We need the piece that joins gear head, motor and handle in a hand-held cutter and keeps the motor in line with the worm.

Take x along the worm's axis from the gear head's flat face toward the motor. In that face is the worm's bearing bore, 16.01 mm; the bearing ends 2.15 mm deep and pushes out with 36 N at rated torque. The head has M4 threads at y ±15; near y 0 it stays within z ±11, so screws at z ±15 can be driven past it from the front. The motor's front face lies at x 20, with a 12.98 mm pilot 2 mm long and M4 threads 7.5 mm deep at z ±15. A 9.5 mm coupling turns on the axis from x 1.5 to 17.5.

The handle's barrel starts at x 10, 51.5 mm inside and 56 mm outside, with an M3 screw entering at x 15 from +y. Cooling air leaves through its slots at x 17. The part also carries the protective earth from motor to head. Yearly need: 20,000.

Earth and alignment both ask for metal, so this is an A380 casting from a two-part die, with a 3 mm end wall.

A 15.98 mm spigot, 2 mm long, enters the bearing bore. It centres the ring and stops the bearing with 0.15 mm of end play. At the other end a 13 mm bore takes the motor's pilot, and the coupling turns in the hollow between. Face, spigot and bore are turned in one chucking, so motor and worm share an axis within the small fits.

Two posts reach the motor at x 20. Their screws sit in counterbores from the front that leave 4 mm of metal under the heads, so an M4x10 with a 0.5 mm washer engages 5.5 mm of thread. The rim ends at x 13, so that the air slots at x 17 stay clear.

A 51.2 mm lip centres the barrel, and a tab behind it is tapped M3 for the barrel's screw.

The part in FreeCAD (millimetres):

```python
"""Adapter ring."""

from math import radians, tan

import FreeCAD as App
import Part
from FreeCAD import Vector


def slope(angle):
    return tan(radians(angle))


DRAFT = 2
CORE_DRAFT = 3
STOCK = 0.4  # the casting's allowance on machined faces; they are drawn finished here, and the cores run past them by it
BEARING_D = 16
SPIGOT_L = 2
HEAD_SCREW_Y = 15
RING_R, RING_L, RING_DRAFT = 28, 10, 1.5
RING_WALL, LIP_R, LIP_END, RING_IN_R, RING_SPIGOT_D = 3, 25.6, 13, 23.3, BEARING_D - 0.02
COLLAR_R, REGISTER_D = 9.8, 13  # the collar's bore, turned true to the spigot, centres the motor by its pilot
BARREL_SCREW_X, TAB_END, TAB_Y = 15, 19, 20
MOTOR_X = 20
MOTOR_SCREW_Z = 15
MOTOR_SEAT_X = 16

ORIGIN = Vector(0, 0, 0)
Z_AXIS = Vector(0, 0, 1)


def turned(*corners):
    """A solid of revolution about z, from the (radius, z) corners of its half section."""
    points = [Vector(r, 0, z) for r, z in corners]
    section = Part.Face(Part.makePolygon(points + points[:1]))
    return section.revolve(ORIGIN, Z_AXIS, 360)


def boss(r, low, high, angle):
    """A round boss from low to high, of radius r at z = 0 and narrowing toward +z by its draft."""
    return Part.makeCone(r - low * slope(angle), r - high * slope(angle), high - low, Vector(0, 0, low))


def slab(x0, x1, y0, y1, high, angle=DRAFT):
    """A drafted block between two corners, from its full size at z = 0 up to high."""
    inset = high * slope(angle)
    # a wedge narrows along its y, so it is stood up onto z
    wedge = Part.makeWedge(
        x0, 0, -y1, -y1 + inset, x0 + inset,
        x1, high, -y0, -y0 - inset, x1 - inset,
    )
    return wedge.rotated(ORIGIN, Vector(1, 0, 0), 90)


def circles(shape):
    """The circular edges of a shape."""
    return [e for e in shape.Edges if isinstance(e.Curve, Part.Circle)]


def ring_pins():
    # the collar's core, and the counterbores for the motor's screws
    end = MOTOR_X + STOCK
    collar = turned(
        (0, -SPIGOT_L - STOCK),
        (REGISTER_D / 2 + 0.5, -SPIGOT_L - STOCK),
        (REGISTER_D / 2 + 0.1, MOTOR_SEAT_X),
        (REGISTER_D / 2 - 0.3, MOTOR_SEAT_X),
        (REGISTER_D / 2 - 0.4, end),
        (0, end),
    )
    pin = turned((0, -1), (4.95, -1), (4.2, MOTOR_SEAT_X), (2.55, MOTOR_SEAT_X), (2.3, end), (0, end))
    return [collar, *[pin.translated(Vector(x, 0, 0)) for x in (-MOTOR_SCREW_Z, MOTOR_SCREW_Z)]]


def ring_blank():
    """The adapter ring about z, the tool's x as its z."""
    front_r, spigot_r = RING_R - RING_L * slope(RING_DRAFT), RING_SPIGOT_D / 2
    ring = turned(
        (0, -SPIGOT_L),
        (spigot_r, -SPIGOT_L),
        (spigot_r, 0),
        (front_r, 0),
        (RING_R, RING_L),
        (LIP_R, RING_L),
        (LIP_R - 0.1, LIP_END),
        (RING_IN_R + 0.55, LIP_END),
        (RING_IN_R, RING_WALL),
        (0, RING_WALL),
    )
    ring = ring.makeFillet(1.5, [e for e in circles(ring) if abs(e.Curve.Radius - front_r) < 0.01])
    ring = ring.makeFillet(1, [e for e in circles(ring) if abs(e.Curve.Radius - RING_IN_R) < 0.01])

    # the tab for the barrel's screw, and the motor's two posts with the collar between them
    tab = turned(
        (TAB_Y - 0.8, RING_WALL - 1),
        (LIP_R - 1, RING_WALL - 1),
        (LIP_R - 0.05, RING_L),
        (LIP_R - 0.3, TAB_END),
        (TAB_Y, TAB_END),
    )
    ring = ring.fuse(tab.common(slab(-5.2, 5.2, 0, RING_R + 2, TAB_END, 2.5))).removeSplitter()
    post = boss(6.7, RING_WALL - 1, MOTOR_X, 2.3)
    for x in (MOTOR_SCREW_Z, -MOTOR_SCREW_Z):
        ring = ring.fuse(post.translated(Vector(x, 0, 0))).removeSplitter()
    # the feet of the posts
    feet = [
        e
        for e in circles(ring)
        if abs(abs(e.Curve.Center.x) - MOTOR_SCREW_Z) < 0.01 and abs(e.Curve.Center.z - RING_WALL) < 0.01
    ]
    ring = ring.makeFillet(0.6, feet)
    ring = ring.fuse(boss(COLLAR_R, RING_WALL - 1, MOTOR_X, RING_DRAFT)).removeSplitter()
    ring = ring.fuse(slab(-MOTOR_SCREW_Z, MOTOR_SCREW_Z, -5.2, 5.2, MOTOR_X)).removeSplitter()
    rib = slab(MOTOR_SCREW_Z, RING_IN_R + 1.2, -1.6, 1.6, RING_L - RING_WALL - 1, CORE_DRAFT)
    rib = rib.translated(Vector(0, 0, RING_WALL))
    for side in (0, 180):
        ring = ring.fuse(rib.rotated(ORIGIN, Z_AXIS, side)).removeSplitter()

    for pin in ring_pins():
        ring = ring.cut(pin)
    head_screw = turned((0, -1), (2.55, -1), (2.3, RING_WALL), (0, RING_WALL))
    for y in (HEAD_SCREW_Y, -HEAD_SCREW_Y):
        ring = ring.cut(head_screw.translated(Vector(0, y, 0)))
    return ring


barrel_screw = Part.makeCylinder(
    3 / 2,  # M3
    RING_R - TAB_Y,
    Vector(0, TAB_Y - 1, BARREL_SCREW_X),
    Vector(0, 1, 0),
)
register = Part.makeCylinder(REGISTER_D / 2, MOTOR_X)

result = ring_blank().cut(barrel_screw).cut(register).removeSplitter()
Part.show(result)
```
